Design the support for a cable tray that runs along the top of a gantry's bridge beam.

Measure from the beam's rear face. The beam is a hollow section with 8 mm walls, its outer corners rounded to 16 mm. The tray is 202 mm wide, its centreline is 5 mm behind that face, and its floor is to lie 10 mm above the beam. M6 screws come down through the tray in two lines, 88 mm to either side of its centreline. The energy chain's end link has two more, 62 mm to either side; it sits over one support only, but any support should accept it. Where the tray lies over the beam, there's no room for a nut under it. The seat of a toothed rack lies on the beam, with its rear edge 109 mm in front of the face.

Each support carries about 10 kg of tray, chain and cables, on a bridge that brakes hard. Twelve per robot: 144 a year.

Height and screw lines are given, so a piece of 40 × 10 flat bar does the whole job. It is S235, sawn to 208 mm and welded across the beam's top.

The length covers the tray with 3 mm to spare at each end. In front it stops 10 mm short of the rack's seat; behind, it overhangs the beam by 109 mm. The beam's rounded edge doesn't support the bar, which is free from 16 mm in front of the face. If half of the 10 kg hangs on the rear screw line, 93 mm behind the face, bending where the flat top ends is 50 × (93 + 16) / (40 × 10²/6) = 8 MPa.

Over the beam there's no room for nuts, so the bar has four M6 threads through its 10 mm, at ±88 and ±62 mm. Every arm gets all four, and any of them can hold the chain's end. They are drilled and tapped after welding, so that heat doesn't pull them out of line. The two front holes stand on the beam, so there the drill goes on 5 mm into its 8 mm wall. That gives the tap's lead room to run out below the bar.

CAD program (CadQuery, mm):

```python
"""Tray arm, drawn along z from its front end, which lies 99 mm in front of the beam's rear face; +z points to the rear and +y up."""

import cadquery as cq

SIDES = (-1, 1)
BAND = 18
Y_CHAIN_WIDTH = 142
TRAY = (202, 60)
TRAY_ARM = (40, 10)
TRAY_ARM_L = TRAY[0] + 6
TRAY_SCREW_IN = 13

chain_screws = [s * (Y_CHAIN_WIDTH - BAND) / 2 for s in SIDES]
tray_screws = [s * (TRAY[0] / 2 - TRAY_SCREW_IN) for s in SIDES]

arm = cq.Workplane("XY").rect(*TRAY_ARM).extrude(TRAY_ARM_L)

holes = (
    cq.Workplane("XZ", origin=(0, TRAY_ARM[1] / 2, TRAY_ARM_L / 2))
    .pushPoints([(0, u) for u in tray_screws + chain_screws])
    .circle(6 / 2)
    .extrude(TRAY_ARM[1])
)

result = arm.cut(holes)
```
